Grippers are bolted to this part, which hangs on a robot's force sensor. It passes 5 kg of payload and up to 200 N of contact force, all of it into the sensor's hub. 1,000 a year; splashes and daily gripper changes.

Datum: tool axis; z = 0 at the hub's end face, positive toward the gripper.
- Hub: 22 mm spigot, 1.5 long; four M4 threads on a 13 mm circle from 45°; a 2.5 mm dowel at x = 8, standing out 4.
- The sensor's rim, 56 mm outside, ends at z = −2 and must not be touched. Soft foam of 0.75 mm goes between.
- Gripper: six M4 on a 49 mm circle from 30°, a 24 mm spigot up to 3 long, and a 4 mm dowel at x = −24.5.
- A socket at 0° and a button on each side between 60° and 90°, all M8 × 0.75 and 6 long. The buttons stand on blocks 15 high.
- Their leads rise into the sensor at radius 16.

Force may pass only through the hub, so the flange is a central column with a cup around it, and its upper rim ends 0.5 mm short of the sensor.

It is turned from 6061-T6 bar, 56 mm across, then milled and drilled. An annular room from 27 to 42 mm diameter takes the leads. Its floor is 6 mm thick, but the gripper's 24 mm recess cuts in under the column, and only 3.35 mm from corner to corner joins the two. A straight push of 200 N gives about 16 MPa there: 200 × 11.75 / (π × 25.5) = 29 N mm per mm, times 6 / 3.35².

The same force sideways at a gripper's tip, 100 mm out, sets the floor's thickness. It puts 20,000 / (π × 24.5²) = 10.6 N per mm on the screw circle, and 10.6 × 11.75 × 24.5 / 12.75 = 239 N mm per mm on the joint. Counted as strips, that is about 130 MPa, and 6061-T6 yields at about 275. A floor of 4 mm would leave a joint of only 1.8 mm, with about 440 MPa. At 6 mm the floor still lies 1 mm clear of the M8 holes.

The outer wall is 7 mm thick and leaves 1.5 mm on each side of the gripper's M4 threads, except at the two holes at 90° either way, where the buttons' flats leave 1.1 mm on the outside. At the sockets, flats reduce it to 5.5 mm, which is seven pitches of M8 × 0.75.

The buttons sit at 73°. At 90° their holes would run into the M4 hole there. The hub's screws come from the gripper side, and their heads lie 1 mm below the floor of the 24 mm recess.

The model, in OpenSCAD:

```openscad
// Tool flange. Here the hub's end face lies at z = -37 and z runs up, away from the gripper: the brief's z is -37 minus this one.

$fn = 96;
eps = 0.01;

TOOL_LENGTH = 97;
PITCH = 0.7;      // M4
CLEARANCE = 4.5;  // M4
LEAD_IN = 0.4;    // chamfer on bores, pilots and shaft ends

SPIGOT = 1.5;
PRESS = 0.02;
TOOL_D = 56;
TOOL_EDGE = 0.8;
TOOL_FACE_Z = -42;
SENSOR_END = -35;
TOOL_END = -TOOL_LENGTH - TOOL_FACE_Z;
SENSOR_HUB_D = 22;
SENSOR_GAP = 0.5;

HUB_SCREW_HEAD_D = 7.5;
HUB_DOWEL = [8, 0];
HUB_DOWEL_D = 2.5;
HUB_DOWEL_DEPTH = 4.5;

FLANGE_TOP = SENSOR_END - SENSOR_GAP;
FLANGE_COLUMN_D = 27;
FLANGE_ROOM_D = 42;
FLANGE_FLOOR = 6;  // the floor joins the column over the edge of the gripper's recess
HUB_SEAT = -47;

TOOL_SCREW = 4;
TOOL_PILOT_D = 24;
TOOL_PILOT = 3;
TOOL_DOWEL = [-24.5, 0];
TOOL_DOWEL_D = 4;

PORT_Z = -44;
PORT_THREAD = [8, 0.75];
PORT_FLAT = 26.5;
BUTTON_ANGLE = 73;
BOSS = [16, 15];
SOCKET_SPOT_D = 11;

module circle_of(pcd, count, start = 0) {
    for (k = [0 : count - 1])
        rotate(start + k * 360 / count) translate([pcd / 2, 0, 0]) children();
}

// On the tool end, with its z pointing outward and its y up.
module radial(angle, radius, z) {
    rotate(angle) translate([radius, 0, z]) rotate([90, 0, 90]) children();
}

module plain(d, z0, z1) {
    translate([0, 0, z0]) cylinder(d = d, h = z1 - z0);
}

// From z upward: the thread, then the tap drill's run-out.
module blind_thread(d, z, depth) {
    plain(d, z - eps, z + depth);
    plain(d - PITCH, z - eps, z + depth + 2 * PITCH);
}

module tool_flange_outline() {
    polygon([
        [0, TOOL_END + TOOL_PILOT],
        [TOOL_PILOT_D / 2, TOOL_END + TOOL_PILOT],
        [TOOL_PILOT_D / 2, TOOL_END + LEAD_IN],
        [TOOL_PILOT_D / 2 + LEAD_IN, TOOL_END],
        [TOOL_D / 2 - TOOL_EDGE, TOOL_END],
        [TOOL_D / 2, TOOL_END + TOOL_EDGE],
        [TOOL_D / 2, FLANGE_TOP - LEAD_IN],
        [TOOL_D / 2 - LEAD_IN, FLANGE_TOP],
        [SENSOR_HUB_D / 2 + LEAD_IN, FLANGE_TOP],
        [SENSOR_HUB_D / 2, FLANGE_TOP - LEAD_IN],
        [SENSOR_HUB_D / 2, FLANGE_TOP - SPIGOT],
        [0, FLANGE_TOP - SPIGOT]
    ]);
}

module room() {
    rotate_extrude()
        translate([FLANGE_COLUMN_D / 2, TOOL_END + FLANGE_FLOOR])
            square([(FLANGE_ROOM_D - FLANGE_COLUMN_D) / 2, FLANGE_TOP - TOOL_END - FLANGE_FLOOR + eps]);
}

module tool_flange() {
    difference() {
        rotate_extrude() tool_flange_outline();
        room();

        circle_of(13, 4, 45) {
            plain(HUB_SCREW_HEAD_D, TOOL_END, HUB_SEAT);
            plain(CLEARANCE, HUB_SEAT - eps, FLANGE_TOP);
        }
        translate(HUB_DOWEL)
            plain(HUB_DOWEL_D + PRESS, FLANGE_TOP - SPIGOT - HUB_DOWEL_DEPTH, FLANGE_TOP);

        circle_of(49, 6, 30) blind_thread(TOOL_SCREW, TOOL_END, 7);
        translate(TOOL_DOWEL) plain(TOOL_DOWEL_D, TOOL_END - eps, TOOL_END + 6);

        for (angle = [0, BUTTON_ANGLE, -BUTTON_ANGLE])
            radial(angle, PORT_FLAT, PORT_Z) plain(PORT_THREAD[0], -8, 2);
        radial(0, PORT_FLAT, PORT_Z) plain(SOCKET_SPOT_D, 0, 2);
        for (side = [1, -1])
            radial(side * BUTTON_ANGLE, PORT_FLAT, PORT_Z)
                translate([-TOOL_D / 2, -(BOSS[1] + 0.2) / 2, 0])
                    cube([TOOL_D, BOSS[1] + 0.2, 2]);
    }
}

tool_flange();
```
